This piece ends a dummy's left shin and lets the foot yield to the ground. Datum: the ankle's pin, which runs sideways.

- The shin is a 30 mm tube from above, ending 58 mm over the pin, to be bonded.
- The pin is 10 mm thick and held in the foot, whose ears, of 26 mm radius, stand 33 mm out on each side.
- The foot's hollow is a drum round the pin, of 48.5 mm radius in the middle and 40 at the ears.
- The foot has stop faces 35° above level in front and 10° above level behind. It must stop at 10° toes up and 20° toes down.
- A rubber block, 20 wide, 12 high and 30 long, is bonded in underneath and pushed rearward with 310 N by a tongue of the foot, 20 wide and 10 thick. In axes whose downward one leans 17° forward, its fixed end is 26 behind the pin and its middle 29 below. With the foot at rest, the tongue lies against the block's front end, and its top is 23 below the pin.
- The shin's skin ends 132 mm up, 88 by 85. Ten a year.

The foot should turn without opening a gap, so the shin ends in a barrel about the pin: 47 mm radius in the middle and 39 at the sides. That leaves 1 to 1.5 mm to the foot's hollow.

Above the barrel, the body is cut to a vee. Its front face rises at 45° and its rear face at 30°. The foot's own faces, at 35° and 10°, meet them after 10° and 20°, so no separate stop is needed.

The tube is bonded 50 mm deep in a socket with 3.8 mm of wall, and a dowel from behind clocks it. The pin's bore is 10.4 mm, loose enough to turn as sintered.

A notch 26 mm wide under the barrel holds the rubber block and leaves 3 mm each side for it to bulge. It runs on to 24 mm ahead of the pin, so that the foot's tongue still has nearly 3 mm in front of it with the toes right up.

All this is one hollow piece of laser-sintered PA12 with 3 mm walls. The powder leaves through the openings, and only the dowel's hole is reamed.

CAD program (CadQuery, mm):

```python
"""Left ankle."""

import math
import cadquery as cq

SHIN = 437
LEFT, RIGHT = 1, -1
WALL = 3
ANKLE_ROWS = ((-5, -43, 44, -43, 43, 2.5), (30, -46, 48, -46, 46, 2.5), (68, -48, 53, -47, 46, 2.5), (100, -45, 50, -44, 44, 2.4), (131, -42, 46, -42, 43, 2.3))
SHIN_GROOVES, GROOVE_W, GROOVE_DEEP = range(-158, -357, -22), 3, 1.2  # the last three lie on the ankle
ANKLE_R, ANKLE_RIM, ANKLE_EAR, ANKLE_VEE = 47, (32, 39), 26, (135, 240)  # the vee: its two stop faces, in degrees from straight down
ANKLE_WAY = 17  # the barrel enters the foot from so far behind upright
HEEL_BUFFER_AT = (26, -29)
HEEL_NOTCH = (13, -24, -19)
DOWEL_HOLE = 4.1
SOCKET_DOWEL = (85, 35)
GLUE_GAP, LEAD_IN = 0.2, 0.5  # a side
LEG_TUBE = 30
LEG_TUBE_WALL = 2
LEG_SOCKET = 38
SHIN_TUBE = (-22, -379)
ANKLE_PIN = (10, 92)
PASSIVE_PLAY = 0.4


def running(steps):
    """The distance run at the start, and after each step."""
    run = [0]
    for step in steps:
        run.append(run[-1] + step)
    return run


def passed(run, s):
    """How many of the distances in a run lie at or before s."""
    return sum(1 for distance in run if distance <= s)


def faired(rows, count=240):
    """Rows at fine steps, on curves that pass through the given ones without overshooting them."""
    steps = [math.hypot(b[0] - a[0], max(abs(v - u) for u, v in zip(a[1:5], b[1:5]))) for a, b in zip(rows, rows[1:])]
    rates = [[(v - u) / h for u, v in zip(a, b)] for a, b, h in zip(rows, rows[1:], steps)]
    slopes = [rates[0], *([2 * p * q / (p + q) if p * q > 0 else 0 for p, q in zip(a, b)] for a, b in zip(rates, rates[1:])), rates[-1]]
    run, fine = running(steps), []
    for i in range(count + 1):
        s = run[-1] * i / count
        k = min(passed(run, s), len(steps)) - 1
        h, t = steps[k], (s - run[k]) / steps[k]
        fine.append([(1 + 2 * t) * (1 - t) ** 2 * a + t * (1 - t) ** 2 * h * p + t * t * (3 - 2 * t) * b + t * t * (t - 1) * h * q
                     for a, b, p, q in zip(rows[k], rows[k + 1], slopes[k], slopes[k + 1])])
    return fine


def hollowed(fine, wall):
    """The rows of the room inside a wall. It runs out past both ends."""
    room = []
    for row in fine:
        near = [(other, math.sqrt(wall**2 - (other[0] - row[0]) ** 2)) for other in fine if abs(other[0] - row[0]) < wall]
        room.append([row[0], *(way * max(way * other[k] + thick for other, thick in near) for k, way in ((1, 1), (2, -1), (3, 1), (4, -1))), *row[5:]])
    room[0][0] -= 1
    room[-1][0] += 1
    return room


def evenly(points, count, gap):
    """So many points at even steps along a run of points."""
    run = running(gap(a, b) for a, b in zip(points, points[1:]))
    for i in range(count):
        s = run[-1] * i / (count - 1)
        k = min(passed(run, s), len(points) - 1) - 1
        yield [u + (v - u) * (s - run[k]) / (run[k + 1] - run[k]) for u, v in zip(points[k], points[k + 1])]


def section(z, x0, x1, y0, y1, fullness, mid, knots=6):
    """A closed outline at height z that is widest at y = mid: an ellipse at fullness 2."""
    points = []
    for quarter in range(4):
        turns = [(quarter + k / 60) * math.pi / 2 for k in range(61)]
        arc = [((x0 + x1) / 2 + (x1 - x0) / 2 * math.copysign(abs(math.cos(t)) ** (2 / fullness), math.cos(t)),
                mid + ((y1 if quarter < 2 else y0) - mid) * abs(math.sin(t)) ** (2 / fullness), z) for t in turns]
        points += list(evenly(arc, knots + 1, math.dist))[:-1]
    points = points[knots + 2:] + points[:knots + 2]
    spline = cq.Edge.makeSpline([cq.Vector(*p) for p in points], periodic=True, parameters=list(range(len(points) + 1)))
    return cq.Wire.assembleEdges([spline])


def skin(rows, wall=0, sections=24):
    """The smooth solid through a table of rows, or with wall, the room inside it."""
    fine = faired([(*r, 0) for r in rows])
    fine = hollowed(fine, wall) if wall else fine
    stations = evenly(fine, sections, lambda a, b: math.hypot(b[0] - a[0], max(abs(v - u) for u, v in zip(a[1:5], b[1:5]))))
    return cq.Workplane(obj=cq.Solid.makeLoft([section(*row) for row in stations]))


FAR = 300


def block(xs, ys, zs):
    """A box between limits."""
    low, high = zip(*((min(v), max(v)) for v in (xs, ys, zs)))
    return cq.Workplane("XY").box(*(b - a for a, b in zip(low, high)), centered=False).translate(low)


def both(size):
    return -size, size


def polar(radius, angle):
    """(y, z) about a hinge's pin, at an angle from straight down toward the front."""
    return -radius * math.sin(math.radians(angle)), -radius * math.cos(math.radians(angle))


def sector(start, end):
    """All that lies between two such angles."""
    points = [(0, 0), *(polar(FAR, start + (end - start) * k / 4) for k in range(5))]
    return cq.Workplane("YZ").polyline(points).close().extrude(FAR, both=True)


def barrel(radius, rim, grow=0):
    """A crowned drum about the pin."""
    x, r = rim[0] + grow, rim[1] + grow
    return (
        cq.Workplane("XZ")
        .moveTo(-x, 0)
        .lineTo(-x, r)
        .spline([(0, radius + grow), (x, r)], includeCurrent=True)
        .lineTo(x, 0)
        .close()
        .revolve(360, (0, 0, 0), (1, 0, 0))
    )


def heel(shape):
    """Into the frame of the heel's buffer, whose -Z is the way that the foot comes off."""
    return shape.rotate((0, 0, 0), (1, 0, 0), -ANKLE_WAY)


def make_left_ankle():
    """Ends the shin in a barrel. The two faces of its vee stop the foot."""
    floor, (half, front, roof), back = SHIN + SHIN_TUBE[1], HEEL_NOTCH, HEEL_BUFFER_AT[0]
    mouth = floor + 50

    # Shallow grooves in the front of the shell, down to a surface under its skin
    grooves = (
        cq.Workplane("XZ", origin=(0, -8, 0))
        .pushPoints([(0, SHIN + z) for z in SHIN_GROOVES[-3:]])
        .rect(200, GROOVE_W)
        .extrude(FAR - 8)
        .cut(skin(ANKLE_ROWS, GROOVE_DEEP, sections=10))
    )
    ankle = skin(ANKLE_ROWS, sections=10).cut(grooves).intersect(sector(*ANKLE_VEE))
    for side in (LEFT, RIGHT):
        ear = cq.Workplane("YZ", origin=(side * (ANKLE_RIM[0] - 1), 0, 0)).circle(ANKLE_EAR + 1).extrude(side * FAR)
        ankle = ankle.cut(ear)
    ankle = ankle.union(barrel(ANKLE_R, ANKLE_RIM))

    # The room inside, less the walls around the pin, the tube and the heel's notch
    room = (
        skin(ANKLE_ROWS, WALL, sections=10)
        .cut(block(both(FAR), both(FAR), (-FAR, ANKLE_EAR + 8)))
        .cut(sector(0, ANKLE_VEE[0]).translate((0, *polar(WALL, ANKLE_VEE[0] + 90))))
        .union(barrel(ANKLE_R, ANKLE_RIM, -WALL))
        .cut(cq.Workplane("YZ").circle(ANKLE_PIN[0]).extrude(FAR, both=True))
        .cut(cq.Workplane("XY").circle(LEG_SOCKET / 2).extrude(mouth))
        .cut(block(both(FAR), both(1.5), (0, floor + 45)))
        .cut(heel(block(both(half + WALL), (front - WALL, back + 5), (0, -FAR))))
    )
    ankle = ankle.cut(room).cut(heel(block(both(half), (front, back), (roof, -FAR))))

    # The tube's socket, with a lead-in at its mouth
    r = LEG_TUBE / 2 + GLUE_GAP
    socket = (
        cq.Workplane("XZ")
        .polyline([(0, mouth), (r + LEAD_IN, mouth), (r, mouth - LEAD_IN), (r, floor), (0, floor)])
        .close()
        .revolve(360, (0, 0, 0), (0, 1, 0))
    )

    # The socket's dowel goes in from behind
    z, length = SOCKET_DOWEL
    behind = 50
    dowel = cq.Workplane("XZ", origin=(0, behind, z)).circle(DOWEL_HOLE / 2).extrude(behind + length / 2 + 4)  # reamed

    low = ANKLE_PIN[0] + 4
    way = cq.Workplane("XY", origin=(0, 0, low)).circle(LEG_TUBE / 2 - LEG_TUBE_WALL).extrude(floor - low)

    # The pin's hole, with a lead-in at both mouths
    x, r = ANKLE_RIM[0], (ANKLE_PIN[0] + PASSIVE_PLAY) / 2
    pin = (
        cq.Workplane("XZ")
        .polyline([(-x, 0), (-x, r + LEAD_IN), (-x + LEAD_IN, r), (x - LEAD_IN, r), (x, r + LEAD_IN), (x, 0)])
        .close()
        .revolve(360, (0, 0, 0), (1, 0, 0))
    )
    return ankle.cut(socket).cut(dowel).cut(way).cut(pin)


result = make_left_ankle()
```
